When a small humanoid robot kneels or falls forward, its knees land first. Each knee's metal bracket needs a pad on its front.

- Bracket: a front face 37 mm wide, its upright edges rounded to 4 mm, and 43 mm high, with an 18 x 28 mm window in the middle
- Four M2 threads in that face, 26 mm apart across and 35 mm in height, about its centre, in 2 mm metal
- Screw heads on the bracket's sides bring it to 40.4 mm wide, from 6.5 mm behind the front face
- Plates on thigh and shin stand 25 mm above and 26 mm below the centre when the leg is straight
- Load: the robot's whole weight on one knee, 31 N, plus the knocks of falls
- Both knees take the same piece: 20 a year

Backed by metal, the pad only has to spread the load and take scrapes, so a 3 mm front plate is enough. PA12 is tough and slides on the floor without chipping. Printed from powder, the plate, its side cheeks and its slots come out in one piece, and 20 a year pay for no mould.

It is 45 mm wide and 43 mm high, which clears the thigh and shin plates by at least 3 mm. Two 2 mm cheeks turn back along the bracket's sides, furthest at mid-height, where they partly cover the nearest screw heads. They stand 41 mm apart inside, 0.3 mm clear of the heads on each side.

The four screws are countersunk, so the floor meets plastic and not steel. M2 x 5 screws leave 2 mm for the bracket's threads. Fourteen slots, 2.4 mm wide, pierce the front, and its upright edges are chamfered by 1 mm.

The part in build123d (millimetres):

```python
"""Knee pad. The robot kneels on it.

x runs across, z up, and the front looks toward -y. The centre of the bracket's front face is at (0, -34.5, -11).
"""

import math
from build123d import *

Y = Vector(0, 1, 0)
SHEET = 2.0
M2_SINK = 4.5
PRINT_CLEAR = 2.5
KNEE_GAP = 22.0
KNEE_WEB, KNEE_PAD, KNEE_PAD_T, KNEE_PAD_HOLES = 32.5, (45.0, 43.0), 3.0, (26.0, 35.0)


def profile(plane, corners):
    """A face on the plane through corners (u, v) or (u, v, radius)."""
    points, ends = [Vector(*c[:2]) for c in corners], []
    for k, (corner, at) in enumerate(zip(corners, points)):
        back, on = (points[k - 1] - at).normalized(), (points[(k + 1) % len(points)] - at).normalized()
        radius, half = corner[2] if len(corner) > 2 else 0, math.acos(back.dot(on)) / 2
        reach = radius / math.tan(half)
        ends.append((at + back * reach, at + (back + on).normalized() * (radius / math.sin(half) - radius), at + on * reach))
    return closed(plane, ends)


def closed(plane, ends):
    """Joins arcs (start, middle, end) by straight lines."""
    edges = []
    for (start, middle, end), after in zip(ends, ends[1:] + ends[:1]):
        if (end - start).length > 1e-6:
            edges.append(Edge.make_three_point_arc(start, middle, end))
        if (after[0] - end).length > 1e-6:
            edges.append(Edge.make_line(end, after[0]))
    face = Face(Wire(edges))
    return (face if face.normal_at().Z > 0 else -face).moved(plane.location)


def oblong(plane, us, vs, radius=0):
    return profile(plane, [(us[0], vs[0], radius), (us[1], vs[0], radius), (us[1], vs[1], radius), (us[0], vs[1], radius)])


def bore(spots, outward, diameter, depth, sink=0):
    """Holes into the piece being built, from spots on a face that looks outward; sink is a 90 degree countersink's width."""
    with Locations(*[Plane(Vector(spot), z_dir=outward).location for spot in spots]):
        Cylinder(diameter / 2, depth, align=(Align.CENTER, Align.CENTER, Align.MAX), mode=Mode.SUBTRACT)
        if sink:
            Cone(diameter / 2, sink / 2, (sink - diameter) / 2, align=(Align.CENTER, Align.CENTER, Align.MAX), mode=Mode.SUBTRACT)


def on_y(y, spots):
    return [Vector(x, y, z) for x, z in spots]


def grid(size, u=0, v=0):
    return [(u + i * size[0] / 2, v + j * size[1] / 2) for i in (-1, 1) for j in (-1, 1)]


def about(size, middle=0):
    return middle - size / 2, middle + size / 2


def at_y(y):
    """The x-z plane at y; it is extruded toward the front."""
    return Plane.XZ.offset(-y)


KNEE_FACE = -KNEE_WEB - SHEET
KNEE_PAD_AT = grid(KNEE_PAD_HOLES, 0, -KNEE_GAP / 2)

(wide, high), face, middle = KNEE_PAD, KNEE_FACE - KNEE_PAD_T, -KNEE_GAP / 2
with BuildPart() as part:
    extrude(profile(Plane.YZ, [(face, middle - high / 2, 2), (face + 8, middle - high / 2), (face + 13, middle, 6), (face + 8, middle + high / 2), (face, middle + high / 2, 2)]), wide / 2, both=True)
    chamfer(part.faces().sort_by(Axis.Y)[0].edges().filter_by(Axis.Z), 1)
    extrude(oblong(at_y(KNEE_FACE), about(wide - 4), about(high + 2, middle)), -15, mode=Mode.SUBTRACT)
    with BuildSketch(at_y(KNEE_FACE)):
        with Locations((0, middle)):
            for rise, reach, length in ((2.6, 15, 8), (7.8, 14.5, 9), (13, 12.5, 11)):
                with GridLocations(2 * reach, 2 * rise, 2, 2):
                    SlotOverall(length, 2.4)
            with GridLocations(1, KNEE_PAD_HOLES[1], 1, 2):
                SlotOverall(18, 2.4)
    extrude(amount=KNEE_PAD_T, mode=Mode.SUBTRACT)
    bore(on_y(face, KNEE_PAD_AT), -Y, PRINT_CLEAR, KNEE_PAD_T, M2_SINK)

result = part.part
```
